The left wing of a survey drone ends at a flat rib. This part closes it, carries the position light, and meets the ground first if the aircraft leans over on landing. Measure from the leading edge at that rib: aft, outboard and up.

- Wing section at the joint: Eppler 205, chord 154.5 mm, trailing edge 2 mm lower than the leading edge.
- A 6 mm carbon tube sticks out 34 mm, at 16 aft and 2.5 up.
- The rib has a 3.2 mm hole at 96 aft, 2 up, to set the angle.
- Light: 14 × 5 × 3 mm, at 81 aft, 96 outboard and 18 up, facing outward and 38° upward. A separate translucent cover over it completes the shape forward of 105 aft. Its two-core lead comes through the wing and leaves the rib by a slot from 22 to 37 aft, centred 3.4 up.
- Reach outboard: 114 mm at most, which keeps the aircraft's span to 1340 mm.
- Lift in a 3 g turn: about 5 N.
- Quantity: 25 a year.

Sintered PA12 suits a doubly curved shell that gets knocked. It stands on its root in the powder, so the layers follow the wing section.

The tip carries the section on for 112 mm while it turns up to 50° and the chord shrinks to 105 mm. The turned-up end lifts the outermost edge and the light off the ground. The skin is 0.95 mm, and the last 20 mm are solid.

The carbon tube is bonded in a 6.4 mm hole. Around it and ahead of it the nose is solid, so the 5 N of lift passes into the tube over its full 34 mm. A 3 mm peg enters the wing's hole 80 mm behind the tube and fixes the angle while the glue sets.

A 0.8 mm web joins both skins behind the middle. The outer front corner is cut to a flat for light and cover, with a 3.5 mm hole for the lead. Windows in the root wall let the lead in and the powder out.

The part in CadQuery (millimetres):

```python
"""Left tip, built as the right one and mirrored at the end.
In the aircraft's frame: x aft, z up, the left wing toward -y. The leading edge at the rib, from which the brief measures, lies at (300, -556, 81.5)."""

import math
import cadquery as cq

TIP_SKIN = 0.95  # the tips touch the ground
WEB = 0.8
RIB = 1.2
BOND = 0.2
LEAD_IN = 0.5
FAR = 1500  # beyond the whole airframe
PEG_D, PEG_L = 3, 3
E205 = ((0, 2.07, 4.49, 6.57, 7.93, 8.14, 7.15, 5.51, 3.78, 2.23, 1.04, 0.25, 0), (0, -1.21, -2.06, -2.41, -2.39, -2.11, -1.73, -1.31, -0.93, -0.61, -0.33, -0.08, 0))
STATIONS = [(1 - math.cos(math.pi * k / 12)) / 2 for k in range(13)]
TRAILING = 0.8  # thickness of trailing edges
ROOT_Y = 140
TIP_Y = 556
ROOT_EDGES, TIP_EDGES = ((275, 76.5), (503, 72.5)), ((300, 81.5), (454.5, 79.5))  # x and z of the leading and the trailing edge
TIP_ROWS = [(TIP_Y, *TIP_EDGES[0], *TIP_EDGES[1], 0, 1), (578, 301.5, 81.7, 453, 79.6, 1, 1), (598, 306.5, 82.5, 454, 79.8, 5, 1), (618, 316.5, 85.5, 457, 81.5, 12, 1),
            (636, 328.5, 90.5, 459.5, 87, 22, 1), (651, 340, 95.5, 461.5, 96, 34, 0.95), (661, 350, 99.5, 463, 103.5, 44, 0.92), (668, 359, 103.5, 464, 108.5, 50, 0.85)]
LIGHT_AT, LIGHT_CANT, LIGHT_END = (381, 652, 99.5), 38, 405
TIP_PEG_X = 396
MAIN_SPAR = (10, 8, 800, 345, 83)
OUTER_SPAR = (6, 4, 430, 316, 84)
OUTER_SPAR_Y = 160
PLUG_X = 327


def eased(rows, x):
    """The row at x, on curves that pass through the given rows and never overshoot them."""
    k = min(max(sum(r[0] <= x for r in rows) - 1, 0), len(rows) - 2)
    rate = lambda i, c: (rows[i + 1][c] - rows[i][c]) / (rows[i + 1][0] - rows[i][0])

    def slope(i, c):
        p, q = rate(max(i - 1, 0), c), rate(min(i, len(rows) - 2), c)
        return 2 * p * q / (p + q) if p * q > 0 else 0

    h = rows[k + 1][0] - rows[k][0]
    t = (x - rows[k][0]) / h
    return [(1 + 2 * t) * (1 - t) ** 2 * a + t * (1 - t) ** 2 * h * slope(k, c) + t * t * (3 - 2 * t) * b + t * t * (t - 1) * h * slope(k + 1, c)
            for c, (a, b) in enumerate(zip(rows[k], rows[k + 1]))]


def foil(shape, nose, tail, up, share=1.0, wall=0.0, solid_tail=2):
    """A wing section between its leading and trailing edge, or the room in it behind a wall."""
    nose, chord = cq.Vector(nose), cq.Vector(tail) - cq.Vector(nose)
    lines = [[nose + chord * s + up * (chord.Length * share * h / 100 + side * s * TRAILING / 2) for s, h in zip(STATIONS, heights)] for side, heights in zip((1, -1), shape)]
    points, run = lines[0][::-1] + lines[1][1:], [math.sin(math.pi * k / 24) for k in range(-12, 13)]
    if wall:
        inward = [(b - a).cross(up.cross(chord)).normalized() for a, b in zip(points, points[2:])]
        kept = range(solid_tail, 25 - solid_tail)
        points, run = [points[k] + inward[k - 1] * (wall * {11: 1.15, 12: 2, 13: 1.15}.get(k, 1.03)) for k in kept], [run[k] for k in kept]
    return cq.Wire.assembleEdges([cq.Edge.makeSpline(points, parameters=run), cq.Edge.makeLine(points[-1], points[0])])


def wing_edges(y):
    """Leading and trailing edge of the right wing at y."""
    f = (y - ROOT_Y) / (TIP_Y - ROOT_Y)
    return [cq.Vector(a[0] + (b[0] - a[0]) * f, y, a[1] + (b[1] - a[1]) * f) for a, b in zip(ROOT_EDGES, TIP_EDGES)]


def wing_z(x, y, side=0):
    """Height of the wing's upper face (1), lower face (-1) or mean line (0)."""
    nose, tail = wing_edges(y)
    s = (x - nose.x) / (tail.x - nose.x)
    _, upper, lower = eased([(k, u, l) for k, (u, l) in enumerate(zip(*E205))], math.acos(1 - 2 * s) * 12 / math.pi)
    return nose.z + (tail.z - nose.z) * s + (tail.x - nose.x) * (upper * (1 + side) + lower * (1 - side)) / 200 + side * s * TRAILING / 2


def tip_form(wall=0.0):
    start, end = (TIP_Y + RIB, TIP_ROWS[5][0] - 3) if wall else (TIP_Y, TIP_ROWS[-1][0])
    rows = [eased(TIP_ROWS, start + (end - start) * math.sin(k / 14) / math.sin(1)) for k in range(15)]
    sections = [foil(E205, (x0, y, z0), (x1, y, z1), slant(90 + cant), share, wall, 3) for y, x0, z0, x1, z1, cant, share in rows]
    return cq.Workplane(obj=cq.Solid.makeLoft(sections))


def slant(angle):
    """A unit vector at an angle from y toward z."""
    return cq.Vector(0, math.cos(math.radians(angle)), math.sin(math.radians(angle)))


def block(x=(-FAR, FAR), y=(-FAR, FAR), z=(-FAR, FAR)):
    """The room between limits along the three axes."""
    return cq.Workplane("XY", origin=(x[0], y[0], z[0])).box(x[1] - x[0], y[1] - y[0], z[1] - z[0], centered=False)


def about(middle, size):
    return middle - size / 2, middle + size / 2


def peg(start, d=PEG_D, length=PEG_L):
    """A locating peg with a lead-in; its root is sunk in the wall that carries it."""
    return (
        cq.Workplane("XY", origin=start)
        .polyline([(0, LEAD_IN), (d / 2, LEAD_IN), (d / 2, LEAD_IN - length), (d / 2 - LEAD_IN, -length), (0, -length)])
        .close()
        .revolve(360, (0, 0), (0, 1))
    )


TIP_PEG = (TIP_PEG_X, TIP_Y, wing_z(TIP_PEG_X, TIP_Y))
LIGHT_PLACE = cq.Plane(LIGHT_AT, (1, 0, 0), slant(LIGHT_CANT))


def wing_windows(y0, y1, aft):
    """The holes in a rib: one for the leads between the spars, and lightening holes as far aft as that.."""
    y = (y0 + y1) / 2
    spans = [(PLUG_X - 5, PLUG_X + 10), (MAIN_SPAR[3] + 9, 376), (380, 402), (418, 446)]
    windows = cq.Workplane("XZ", origin=(0, y0, 0))
    for a, b in (span for span in spans if span[1] <= aft):
        high = min(min(wing_z(x, y, 1) - wing_z(x, y, -1) for x in (a, b)) - 5, b - a - 1)
        windows = windows.moveTo((a + b) / 2, wing_z((a + b) / 2, y)).slot2D(b - a, high)
    return windows.extrude(y0 - y1)


def spar_bore(spar, mouth, end):
    """A tube's way from its mouth to the shoulder that stops it, with a vent through that."""
    d, _, _, x, z = spar
    r, vent, depth = d / 2 + BOND, (d - 1.5) / 2, end - mouth
    return (
        cq.Workplane("XY", origin=(x, mouth, z))
        .polyline([(0, 0), (r + LEAD_IN, 0), (r, LEAD_IN), (r, depth), (vent, depth), (vent, depth + 2 * RIB), (0, depth + 2 * RIB)])
        .close()
        .revolve(360, (0, 0), (0, 1))
    )


def light_corner():
    fore, aft = -100, LIGHT_END - LIGHT_AT[0]
    return cq.Workplane(LIGHT_PLACE).center((fore + aft) / 2, 0).rect(aft - fore, 60).extrude(40)


def make_right_tip():
    d, _, length, x, z = OUTER_SPAR
    end = OUTER_SPAR_Y + length + LEAD_IN
    room = (
        tip_form(TIP_SKIN)
        .cut(block((0, x + d / 2 + RIB), (TIP_Y, end + RIB)))
        .cut(block(about(385, WEB), (TIP_Y + 15, 630)))
    )
    return (
        tip_form()
        .cut(room)
        .cut(light_corner())
        .cut(wing_windows(TIP_Y - 1, TIP_Y + RIB + 0.5, 376))
        .cut(spar_bore(OUTER_SPAR, TIP_Y, end))
        .cut(cq.Workplane(LIGHT_PLACE).workplane(offset=1).center(-3, 0).circle(3.5 / 2).extrude(-11))
        .union(peg(TIP_PEG))
    )


right = make_right_tip()

result = right.mirror("XZ")
```
